At each end of a plotter's gantry, a cross beam hangs 10 mm below an end plate, and two equal pieces fill that gap. Measure inward from the guide rail's middle and fore and aft from the beam's middle. The beam is 20 mm wide and takes two M3 screws, at 20 and 32 mm inward. Two more M3 screws pass beside the beam at 32 mm inward, 21 mm to front and rear, with 9 mm washers under the lower piece. Each screw clamps with up to 500 N. The rail's carriage fills the first 13.5 mm, and another rail begins at 39 mm. The end plate is 62 mm wide fore and aft and has two spare 4 mm holes, at 20 mm inward and 25 mm to front and rear, which stay open through the pieces below. The machines work indoors and need 1,200 pieces a year, usable at either end.

Two layers share 10 mm, so each is 5 mm thick. Black acrylic, laser-cut, is stiff enough for a part that is only squeezed. A 9 mm washer on a 3.6 mm hole has 53 mm² of contact, and 500 / 53 = 9.4 MPa is the highest pressure on the piece.

The plan runs from 15.5 to 38 mm inward. That leaves 2 mm to the carriage and 1 mm to the next rail. It takes the end plate's full 62 mm, so the two outer screws clamp the stack well beyond the narrow beam and stiffen the plate against bending. They don't hold the beam itself: only its 20 mm width and its own two screws keep the stack from rocking on it.

The four screw holes are 3.6 mm, loose enough for two layers and the plates to line up. Two further 4 mm holes near the ends continue the end plate's spare holes. Corners are rounded to 5 mm on the inner edge and 1 mm beside the carriage. The plan is symmetrical fore and aft, so one shape fits both ends.

The part in OpenSCAD (millimetres):

```openscad
// Gantry spacer.

$fn = 96;

CLEAR_3 = 3.4;  // clearance hole for M3
SIDES = [-1, 1];  // front, rear
END_IN = 38;
END_W = 62;
END_R = 5;
INNER_R = 1;
GANTRY_SPACER_T = 5;
GANTRY_SPACER_W = 22.5;
BEAM_HOLES = [[20, 0], [32, 0]];
STACK_HOLES = [for (k = SIDES) [32, k * 21]];
SPARE_HOLES = [for (k = SIDES) [20, k * 25]];
SPARE_D = 4;

module circles(d, places) {
    for (p = places)
        translate(p)
            circle(d = d);
}

module plan() {
    hull()
        for (k = SIDES) {
            translate([END_IN - END_R, k * (END_W / 2 - END_R)])
                circle(END_R);
            translate([END_IN - GANTRY_SPACER_W + INNER_R, k * (END_W / 2 - INNER_R)])
                circle(INNER_R);
        }
}

linear_extrude(GANTRY_SPACER_T)
    difference() {
        plan();
        circles(CLEAR_3 + 0.2, concat(BEAM_HOLES, STACK_HOLES));
        circles(SPARE_D, SPARE_HOLES);
    }
```
